A breaker truck's locking beam is too weak for its racking screw, and these pieces are to strengthen it. The beam is a channel of 2.5 mm S355 sheet, 40 mm high, 30 mm deep and 644 mm long, open to the rear.

Datum: x from the centre, y rearward from the truck's front cover, heights from the screw's axis. The flanges' rear edges are at y 27, 17.5 to 20 mm above and below the axis.

In a jam the screw pushes with 6.7 kN at the centre, along y, and the cubicle holds the beam at x ±331.5. A guard stiffens the beam's front out to x ±155; beyond that the channel is alone.

Room is short. The carriage's front wall stands at y 32, and a 28 mm collar turns on the screw between the two flanges. The truck's frame begins 22 mm above the axis. We need 3,000 a year.

Just outside the guard, at x 155, half the thrust bends the channel with 3.35 kN × 176.5 mm = 590 N m. Alone, its section modulus is about 1,080 mm³, which means 550 MPa, and S355 yields at 355.

Metal helps most where it lies furthest from the web. I therefore weld a flat bar of 4 × 6 mm along each flange's rear edge. That nearly doubles the modulus, to about 2,030 mm³, and brings the stress there down to 290 MPa.

The surroundings set the section. With 4 mm of depth the bar ends at y 31, 1 mm from the carriage. With 6 mm of height it stays half a millimetre clear of the turning collar.

Each bar is 540 mm long. Where it ends, at x 270, the channel sees only about 200 MPa by itself.

Stock flat bar in S355 only needs sawing to length. It is zinc-plated with the welded beam.

The model, in FreeCAD:

```python
"""Beam stiffener, drawn about its own middle line.

Its z runs along the beam's x, from the bar's end at x -270; its x is the brief's y, and its y is height.
On the beam the middle line lies at y 29, 17.5 above or below the screw's axis.
"""

import FreeCAD as App
import Part
from FreeCAD import Vector

STIFFENER = (4, 6)
STIFFENER_HALF = 270

w, h = STIFFENER

result = Part.makeBox(w, h, 2 * STIFFENER_HALF, Vector(-w / 2, -h / 2, 0))
Part.show(result)
```
